A joystick centres itself by pressing a seat flat against the underside of its fixed body. The seat slides on the stick's 7 mm steel stem and tilts with it.

- The body's underside is flat, 6 mm below the tilting point, with a 10.6 mm hole round the stem.
- A coil spring pushes the seat up: 12 mm outside, 10 mm inside, 1 mm wire, three active coils, 9.9 N at rest.
- The spring's lower end rests in a cup 11.5 mm below the underside.
- Restoring moment from rest: at least 75 N mm.
- Tilt reaches 11.2 degrees on the diagonals. The seat must be free to slide there, yet a hard upward pull on the stick must not squeeze the spring solid.
- Outside diameter at most 18.5 mm, for the switches around it.
- It runs dry, for years of play.
- Yearly need: 4,000.

The seat rubs on steel and on the body without grease, so I mould it in acetal, parted at its upper face.

Its flange is 17 mm in diameter and 1.5 mm thick. When the stick tilts, one edge bears at 8.5 mm from the axis: 9.9 x 8.5 = 84 N mm to start, above the 75 asked for.

A sleeve, 9.4 mm in diameter, runs down inside the spring and keeps it central. The whole seat is 9.2 mm long, which leaves 2.3 mm to the cup's floor. The largest tilt pushes the seat down 1.8 mm, so normal play never closes that gap. A pull on the stick does, and the sleeve then stops it with the spring 7.7 mm long. Solid, with its closed ends, the spring would be about 5 mm.

The bore narrows with the draft from 7.45 to about 7.26 mm, so it slides on the 7 mm stem without binding.

The part in FreeCAD (millimetres):

```python
"""Spring seat."""

from math import radians, tan
import FreeCAD as App
import Part
from FreeCAD import Vector

DRAFT = 0.6
WALL = 1.5
ROOT_R = 0.4
STUB_D = 7
SEAT_D = 17
SEAT_L = 9.2
SLEEVE_D = 9.4

slope = tan(radians(DRAFT))
bore_r = (STUB_D + 0.45) / 2

profile = Part.makePolygon([
    Vector(bore_r, 0, 0),
    Vector(SEAT_D / 2, 0, 0),
    Vector(SEAT_D / 2, 0, -WALL),
    Vector(SLEEVE_D / 2, 0, -WALL),
    Vector(SLEEVE_D / 2 - (SEAT_L - WALL) * slope, 0, -SEAT_L),  # stops a pull on the stick before the spring is solid
    Vector(bore_r - SEAT_L * slope, 0, -SEAT_L),
    Vector(bore_r, 0, 0),
])
seat = Part.Face(profile).revolve(Vector(0, 0, 0), Vector(0, 0, 1), 360)

# the inside corner between flange and sleeve
root = [
    e for e in seat.Edges
    if isinstance(e.Curve, Part.Circle) and abs(e.Curve.Radius - SLEEVE_D / 2) < 1e-4
]
seat = seat.makeFillet(ROOT_R, root)

result = seat
Part.show(result)
```
